Most of the power electronics of a small CNC cutter are to be wired on the bench and then dropped into its console as one unit, 300 times a year. The carrier stands on four 8 mm spacers over M4 threads at x = ±142, y = ±109, between walls at x = ±163 and y = -125 and +132. It holds a 215 x 115 supply (four M4 threads from below on 150 x 50, screws at most 3 mm deep), two drivers of 118 x 34 (M3, 112 apart), a 44 x 44 mains filter (M3, 56 apart) and a 72 x 150 circuit board (six M3 in two rows 62 apart, pitch 70), and it needs an earth point.

The carrier must be flat, conduct to earth and hold pressed-in nuts. Galvanised sheet of 2 mm does all three and needs no coating after laser cutting. At 300 x 234 it clears the walls all round.

The supply, the largest unit, goes to the back right, and the board stands to its left with a gap of 7.5 mm. The two drivers lie end to end along the front edge, and the filter fits between them and the supply. The earth stud's 4 mm hole is in the free corner between board and drivers.

Drivers, filter and board are screwed from above into clinched nuts and standoffs, so they can be changed with the plate in place. Their holes are 4.2 mm. The supply is screwed from below through 4.5 mm holes, and the 8 mm under the plate has room for the heads.

The model, in FreeCAD:

```python
"""Electrical plate."""

import FreeCAD as App
import Part
from FreeCAD import Vector

STUD_D = 4
TRAY = (300, 234)
TRAY_T = 2
SUPPLY_AT = (40, 43)
DRIVERS_AT, FILTER_AT, EARTH_AT = [(-65, -94), (65, -94)], (-30, -46), (-125, -63)
BOARD_AT = (-111, 25)
BOARD = (72, 150)
CLEAR = {3: 3.4, 4: 4.5, 5: 5.5, 6: 6.6, 8: 9}
STANDOFF_D = 4.2


def row(count, pitch):
    """Evenly spaced about 0."""
    return [(k - (count - 1) / 2) * pitch for k in range(count)]


def corners(across, along, about=(0, 0)):
    return [(about[0] + x, about[1] + y) for x in row(2, across) for y in row(2, along)]


TRAY_HOLES = corners(TRAY[0] - 16, TRAY[1] - 16)
SUPPLY_TAPS = corners(150, 50, SUPPLY_AT)  # the supply lets a screw in 3 deep from below
DRIVER_HOLES = row(2, 112)
FILTER_HOLES = row(2, 56)
TRAY_NUT_HOLES = [(x + dx, y) for (x, y), h in zip([*DRIVERS_AT, FILTER_AT], (DRIVER_HOLES, DRIVER_HOLES, FILTER_HOLES)) for dx in h]
BOARD_HOLES = [(BOARD_AT[0] + x, BOARD_AT[1] + y) for x in row(2, BOARD[0] - 10) for y in row(3, BOARD[1] / 2 - 5)]


def drill(piece, points, d):
    """Cuts holes through the tray."""
    return piece.cut([Part.makeCylinder(d / 2, TRAY_T, Vector(x, y, 0)) for x, y in points])


tray = Part.makeBox(TRAY[0], TRAY[1], TRAY_T, Vector(-TRAY[0] / 2, -TRAY[1] / 2, 0))
tray = tray.makeFillet(4, [e for e in tray.Edges if abs(e.Length - TRAY_T) < 1e-6])
tray = drill(tray, SUPPLY_TAPS, CLEAR[4])
tray = drill(tray, BOARD_HOLES, STANDOFF_D)
tray = drill(tray, [EARTH_AT], STUD_D)
tray = drill(tray, TRAY_HOLES, CLEAR[4])
tray = drill(tray, TRAY_NUT_HOLES, STANDOFF_D)

result = tray
Part.show(result)
```
